Floor and side walls of a 9.6 kg mains-powered rack box, carrying all its contents. Datum: x from the front, y left of the centreline, z from the underside.

A hood drops over it, 207.6 mm wide inside, roof underside at z 125.8, with one M3 screw between the end panels, at (283,91). Its sides turn in behind the rear panel as lips, with an inside radius of 1.2 mm. End panels stand on the floor, M3 threads at (8,±56.5), (400,0), (400,±88.5); the rear one's outer face is x 406.8. A 204-wide deck slides in from the front to end at x 372, M3 threads at x 70, 211, 352, z 23.

Standoffs with 4.2 shanks: (25,-87), (148.5,-21), (295,-91), (320.5,-8.5), (24,93), (114,28.5), (134.5,44.5), (206,93), (360,28.5), (368,93). M4 feet: (50,±75), (353.5,±75). Wires are tied to the walls at (x,z): left (255,114), (320,108); right (35,70), (285,108), (355,51). Joints must conduct to earth. 1,000 a year.

One U of 1.2 mm DC01 steel does the job, turret-punched, bent and nickel-plated so that its laps conduct.

It is 207 mm wide outside, which leaves 0.3 mm to the hood on each side. The six deck screws through the walls therefore sit in countersinks, as do the five end-panel screws through the floor. The walls are 122.4 mm tall and stop 3.4 mm under the roof, clear of the hood's bends. Only a tab of 40 x 20 mm, bent in from the left wall, reaches the roof to take the hood's middle screw.

Threads are formed collars: 2.3 mm long for M3 and 2.5 mm for the M4 feet, about twice what the flat sheet gives.

Cable ties pass under bridges lanced from the walls, 20 x 3 mm and raised 2.5 mm, so no loose mounts are needed. Two more bridges, turned upright behind x 372.3, stop the deck with 0.3 mm of play. The same punch tool makes all seven.

CAD program (CadQuery, mm):

```python
"""Chassis."""

import cadquery as cq

L, W, H = 408, 210, 127
T, R = 1.2, 1.2  # sheet, inside bend radius
BEND = R + T
WALL_Y = W / 2 - T - 0.3  # outside of the chassis walls
REAR_X = L - T
FLOOR_L = REAR_X - 1  # short of the rear panel's face, so that the walls clear the bends into the hood's rear lips
WALL_H, RAIL_W, RAIL_L = H - T - BEND - 1, 20, 40  # walls inside the hood, and the tab for its middle screw
BRIDGE = (20, 3, 2.5)  # lanced in the walls, for cable ties and as stops
TIES = {"keypad": (-1, 35, 70, 90), "mains": (-1, 285, 108, 0), "inlet": (-1, 355, 51, 0),
        "motor front": (1, 255, 114, 0), "motor rear": (1, 320, 108, 0)}
COLLAR_H = {3: 1.1, 4: 1.3}
CSK = (6.3, 4.8)  # countersink and hole for an undercut M3 head
FRONT_SCREWS = [(8, -56.5), (8, 56.5)]
REAR_FLOOR_SCREWS = [(400, y) for y in (-88.5, 0, 88.5)]
RAIL_SCREW = (283, 91)
RAIL_X = (RAIL_SCREW[0] - RAIL_L / 2, RAIL_SCREW[0] + RAIL_L / 2)
FEET = [(x, y) for x in (50, 353.5) for y in (-75, 75)]
STANDOFF_D = 4.2
CONTROL_HOLES = [(25, -87), (148.5, -21), (295, -91), (320.5, -8.5)]
BEARING_HOLES = [(24, 93), (114, 28.5), (134.5, 44.5), (206, 93), (360, 28.5), (368, 93)]
PANEL_T = 3
DECK_X = (50, 372)
DECK_PLAY = 0.3
DECK_SCREWS, DECK_STOP = [(x, 23) for x in (70, 211, 352)], (DECK_X[1] + DECK_PLAY + BRIDGE[1] / 2, 19)


def block(x, y, z):
    """Box between the (low, high) limits along each axis."""
    return cq.Workplane("XY", origin=(x[0], y[0], z[0])).box(
        x[1] - x[0], y[1] - y[0], z[1] - z[0], centered=False)


def collars(body, d, plane, places):
    """Tapped collars that rise from each place on the sheet."""
    seat = cq.Workplane(plane)
    body = body.union(seat.pushPoints(places).circle((d + T) / 2).extrude(COLLAR_H[d]))
    return body.cut(seat.pushPoints(places).circle(d / 2).extrude(1.5 * T, both=True))


def countersinks(body, plane, places, size=CSK):
    return body.copyWorkplane(cq.Workplane(plane)).pushPoints(places).cskHole(size[1], size[0], 90, depth=T)


def bridge_place(side, x, z, turn):
    """On the inside of a wall, facing in."""
    inside = cq.Plane(origin=(x, side * (WALL_Y - T), z), xDir=(1, 0, 0), normal=(0, -side, 0))
    return inside.location * cq.Location((0, 0, 0), (0, 0, 1), turn)


def bridge_strip():
    long, wide, high = BRIDGE
    top = [(-long / 2, 0), (high - long / 2, high), (long / 2 - high, high), (long / 2, 0)]
    outline = [(x, z - T) for x, z in top] + top[::-1]
    return cq.Workplane("XZ").polyline(outline).close().extrude(wide / 2, both=True)


# floor and walls
chassis = block((0, FLOOR_L), (-WALL_Y, WALL_Y), (0, WALL_H)).edges("|X and <Z").fillet(BEND)
chassis = chassis.cut(
    block((0, FLOOR_L), (T - WALL_Y, WALL_Y - T), (T, WALL_H)).edges("|X and <Z").fillet(R))

# rail
rail = block(RAIL_X, (WALL_Y - RAIL_W, WALL_Y), (WALL_H - T, H - T)).edges("|X and >Z and >Y").fillet(BEND)
rail = rail.cut(
    block(RAIL_X, (WALL_Y - RAIL_W, WALL_Y - T), (WALL_H - T, H - 2 * T)).edges("|X and >Z and >Y").fillet(R))
chassis = chassis.union(rail)

# bridges
strip = bridge_strip()
slot = cq.Workplane("XY", origin=(0, 0, -T / 2)).box(*BRIDGE[:2], T)
for spot in [*TIES.values()] + [(side, *DECK_STOP, 90) for side in (-1, 1)]:
    place = bridge_place(*spot)
    chassis = chassis.cut(cq.Workplane(obj=slot.val().moved(place)))
    chassis = chassis.union(cq.Workplane(obj=strip.val().moved(place)))

# collars and holes
chassis = collars(chassis, 4, cq.Plane(origin=(0, 0, T), xDir=(1, 0, 0), normal=(0, 0, 1)), FEET)
chassis = collars(
    chassis, 3, cq.Plane(origin=(*RAIL_SCREW, H - 2 * T), xDir=(1, 0, 0), normal=(0, 0, -1)), [(0, 0)])
chassis = (
    chassis.copyWorkplane(cq.Workplane("XY", origin=(0, 0, T)))
    .pushPoints(CONTROL_HOLES + BEARING_HOLES)
    .hole(STANDOFF_D, PANEL_T)
)

# countersinks, from below and from outside the walls; local y is reversed on the planes facing -z and +y
chassis = countersinks(
    chassis, cq.Plane(origin=(0, 0, 0), xDir=(1, 0, 0), normal=(0, 0, -1)),
    [(x, -y) for x, y in FRONT_SCREWS + REAR_FLOOR_SCREWS])
for side in (-1, 1):
    chassis = countersinks(
        chassis, cq.Plane(origin=(0, side * WALL_Y, 0), xDir=(1, 0, 0), normal=(0, side, 0)),
        [(x, -side * z) for x, z in DECK_SCREWS])

result = chassis
```
